Air muscles for a leg orthosis are latex tubes, 9.5 mm inside and 12.7 outside, in a woven sleeve 1 mm thick. This piece seals one end of the tube and lets in air at up to 6.2 bar. Take the middle of the clamp as datum: it is 8 mm wide and closes to 21.5 mm inside, over the tube and two layers of sleeve. Beyond it, the sleeve passes over the piece, through a steel eye and back under the clamp; the eye's outside comes within 19 mm of the datum. A nipple enters from the side, 11 mm from the datum toward the eye. It has an M6 thread 6 mm long and a sealing shoulder 8.5 mm across. The muscle fills and vents at every step. We use eighteen a year.

It has to seal latex by squeeze alone and hold a small side thread that is under pressure. Aluminium 6061 takes that thread, and the body is round, so it is turned and anodised.

The barb is 15.5 mm across. With the latex squeezed to 1 mm and two layers of sleeve, the stack is 15.5 + 2 + 4 = 21.5 mm, the clamp's closed size. A groove 3 mm wide and 14.3 mm across lies under the clamp for the latex to press into. The tip tapers to 9.5 mm to start the tube.

The head is 19.5 mm across, so its shoulder stops the tube. It ends 18 mm from the datum, 1 mm short of the eye, with a bevelled edge where the sleeve turns in.

A 7.5 mm airway is drilled from the barb to just past the nipple's axis. The side is spot-faced 9 mm wide for the seal, which leaves about 4.7 mm of wall for the M6 thread.

The part in CadQuery (millimetres):

```python
"""Inlet plug, barb down. z = 0 is the middle of the eye; the middle of the clamp is at z = -32."""

import cadquery as cq

HEAD_TOP = 14
HEAD_CONE = 16
PORT_AT = 21
HEAD_BOTTOM = 28
BARB_END = 41
BORE_D = 9.5
NECK_D = 19.5
HEAD_TOP_D, BARB_D, BARB_GROOVE, AIRWAY_D, PORT_SPOT = 14, 15.5, (30.5, 33.5, 14.3), 7.5, 8.5
NIPPLE_D = 8.5


def turned(*outline):
    """A round piece from its half section (radius, z)."""
    return cq.Workplane("XZ").polyline(outline).close().revolve(360, (0, 0, 0), (0, 1, 0))


def plug_outline():
    start, end, root = BARB_GROOVE
    return [
        (HEAD_TOP_D / 2, -HEAD_TOP), (NECK_D / 2, -HEAD_CONE), (NECK_D / 2, -HEAD_BOTTOM), (BARB_D / 2, -HEAD_BOTTOM),
        (BARB_D / 2, -start), (root / 2, -start), (root / 2, -end), (BARB_D / 2, -end), (BARB_D / 2, 5 - BARB_END), (BORE_D / 2, -BARB_END),
    ]


AIRWAY_TOP, PORT_DEPTH = PORT_AT - 2, PORT_SPOT + 1


def make_end_plug():
    bore = [(0, 0.3 * AIRWAY_D - AIRWAY_TOP), (AIRWAY_D / 2, -AIRWAY_TOP), (AIRWAY_D / 2, -BARB_END)]
    return turned(*bore, *plug_outline()[::-1], (0, -HEAD_TOP))


port = cq.Workplane("YZ", origin=(PORT_SPOT, 0, -PORT_AT))

result = (
    make_end_plug()
    .cut(port.circle((NIPPLE_D + 0.5) / 2).extrude(5))
    .cut(port.circle(6 / 2).extrude(-PORT_DEPTH))
)
```
